Design the carrier for a servo motor's rear bearing and its resolver. y counts rearward from the motor's mounting face.

- Bearing: 40 mm outside, y = 121 to 133, 151 N radial. It must slide axially but not creep round. A wave washer behind it needs 2 mm.
- Resolver stator: 52.4 mm, front face at y = 139, turned by hand for alignment, then held by three M3 clamps on a 60 circle.
- Shaft: 17 mm at the bearing, 15 mm behind it.
- Housing: bore 78; ledges at y = 140 in pockets 8.6 wide, M4 on an 88 circle, on the diagonals.
- Cast resin fills the housing to y = 135.5, with a 49.5 mm hole.
- Seven leads come down at the top, within 20 mm of the middle and at least 29 mm above the axis, and must pass to the rear. The two sleeves round them hang from the housing to 30 mm above the axis, and reach 23.2 mm to each side and back to y = 141.7.
- The motor's earth lead ends here, on an M4 screw.

We build 1,200 a year.

Bearing and resolver have to run on one axis, so both seats are turned in one piece of 6061-T6 with the 77.98 mm pilot. Ears, notch and holes are milled afterwards. The piece stays unpainted, because the earth current passes through it.

A 48 mm boss reaches forward into the resin's hole with 0.75 mm to spare. Its 40.02 mm bore lets the bearing float. A groove of 42.4 mm diameter holds a 1.5 mm O-ring, squeezed to 1.2 mm, which grips the outer ring against creep. The bore runs on to y = 135 and gives the washer its 2 mm.

The resolver's seat is 52.44 mm, free enough to turn the stator and close enough to centre it.

Four ears, 8 mm wide and 4 mm thick, drop into the housing's pockets. The notch at the top is 48 mm wide and open outward, so the shield slides past leads that are already connected.

The model, in build123d:

```python
"""Rear shield. Its origin is in the mounting face."""

import math
from build123d import *

FRAME = 90
LEAD_IN = 0.5
PILOT_PLAY = 0.02  # the pilot is turned h6, for the housing's H7 bore
DIAGONALS = (45, 135, 225, 315)
M4_CLEAR = 4.5
REAR_BEARING, REAR_BEARING_Y = (17, 40, 12), 121  # 6203-2Z C3
REAR_BEARING_END = REAR_BEARING_Y + REAR_BEARING[2]
CREEP_GROOVE_D = 42.4
CREEP_GROOVE_W = 2
CREEP_GROOVE_Y = 126
WAVE_ROOM = 2
SHIELD_SEAT_D = 78
SHIELD_FLOOR = REAR_BEARING_END + WAVE_ROOM
SHIELD_Y, SHIELD_T, SHIELD_BOSS_D, SHIELD_BOSS_Y, SHIELD_HOLE_D = 137, 7, 48, 120, 26
SHIELD_END = SHIELD_Y + SHIELD_T
EAR_CIRCLE = 88
EAR_W = 8
EAR_T = 4
EAR_ROOT_R = 3
EAR_UNDERSTEP = 0.2
SHIELD_BLANK_D, SHIELD_RIM_D = 98, 74
EAR_Y = SHIELD_END - EAR_T
NOTCH_W, NOTCH_Z, NOTCH_R = 48, 28.5, 4
RESOLVER_D = 52.4
RESOLVER_Y = SHIELD_FLOOR + 4
CLAMP_CIRCLE, CLAMP_ANGLES = 60, (30, 150, 270)
EARTH_R = 32.5
EARTH_ANGLE = 225


def polar(radius, angle):
    return radius * math.cos(math.radians(angle)), radius * math.sin(math.radians(angle))


def across(y):
    """The plane across the axis at y; its normal points forward."""
    return Plane.XZ.offset(-y)


def half_section(corners):
    """Half of a turned section from corners (diameter, y); a third value chamfers that corner."""
    with BuildSketch() as section:
        Polygon(*[(d / 2, y) for d, y, *_ in corners], align=None)
        for d, y, *size in corners:
            if size:
                chamfer(vertices().sort_by_distance((d / 2, y, 0))[0], size[0])
    return section.sketch


def on_circle(diameter, angles, y, facing=-1):
    """Places on a circle round the axis; their Z points forward (-1) or to the rear (1)."""
    return [Location((x, y, z), (-90 * facing, 0, 0)) for x, z in (polar(diameter / 2, a) for a in angles)]


def groove(inner_d, outer_d, y, width):
    """The section of a groove between two diameters, from y to the rear."""
    return half_section([(inner_d, y), (outer_d, y), (outer_d, y + width), (inner_d, y + width)])


SHIELD_PILOT_D = SHIELD_SEAT_D - PILOT_PLAY
SHIELD_BORE_D = REAR_BEARING[1] + 0.02  # G6: the outer ring floats
RESOLVER_SEAT_D = RESOLVER_D + 0.04  # F7: the stator is turned in it to align it
SHIELD_SECTION = [
    (SHIELD_BORE_D, SHIELD_BOSS_Y, LEAD_IN), (SHIELD_BOSS_D, SHIELD_BOSS_Y, LEAD_IN), (SHIELD_BOSS_D, SHIELD_Y),
    (SHIELD_PILOT_D, SHIELD_Y, LEAD_IN), (SHIELD_PILOT_D, EAR_Y), (SHIELD_BLANK_D, EAR_Y), (SHIELD_BLANK_D, SHIELD_END),
    (RESOLVER_SEAT_D, SHIELD_END, LEAD_IN), (RESOLVER_SEAT_D, RESOLVER_Y), (SHIELD_HOLE_D, RESOLVER_Y),
    (SHIELD_HOLE_D, SHIELD_FLOOR), (SHIELD_BORE_D, SHIELD_FLOOR)]


def shield_outline():
    """The plate with its four ears, seen along the axis."""
    with BuildSketch() as outline:
        Circle(SHIELD_RIM_D / 2)
        with PolarLocations(EAR_CIRCLE / 2 - EAR_W, 4, DIAGONALS[0]):
            SlotCenterToCenter(2 * EAR_W, EAR_W)
        fillet([v for v in vertices() if abs(math.hypot(v.X, v.Y) - SHIELD_RIM_D / 2) < 0.01 and abs(v.Y) > EAR_W], EAR_ROOT_R)
    return outline.sketch


with BuildPart() as shield:
    revolve(half_section(SHIELD_SECTION), Axis.Y)
    revolve(groove(SHIELD_HOLE_D, CREEP_GROOVE_D, CREEP_GROOVE_Y, CREEP_GROOVE_W), Axis.Y, mode=Mode.SUBTRACT)
    with BuildSketch(across(SHIELD_END)):
        Circle(FRAME)
        add(shield_outline(), mode=Mode.SUBTRACT)
    extrude(amount=EAR_T + EAR_UNDERSTEP, mode=Mode.SUBTRACT)
    with BuildSketch(across(SHIELD_END)):  # notch for the leads
        with Locations((0, NOTCH_Z)):
            RectangleRounded(NOTCH_W, NOTCH_W, NOTCH_R, align=(Align.CENTER, Align.MIN))
    extrude(amount=SHIELD_T, mode=Mode.SUBTRACT)
    with Locations(*on_circle(EAR_CIRCLE, DIAGONALS, SHIELD_END, 1)):
        Hole(M4_CLEAR / 2)
    with Locations(*on_circle(CLAMP_CIRCLE, CLAMP_ANGLES, SHIELD_END, 1)):
        Hole(3 / 2, SHIELD_T)
    with Locations(*on_circle(2 * EARTH_R, [EARTH_ANGLE], SHIELD_END, 1)):
        Hole(4 / 2, SHIELD_T)

result = shield.part
```
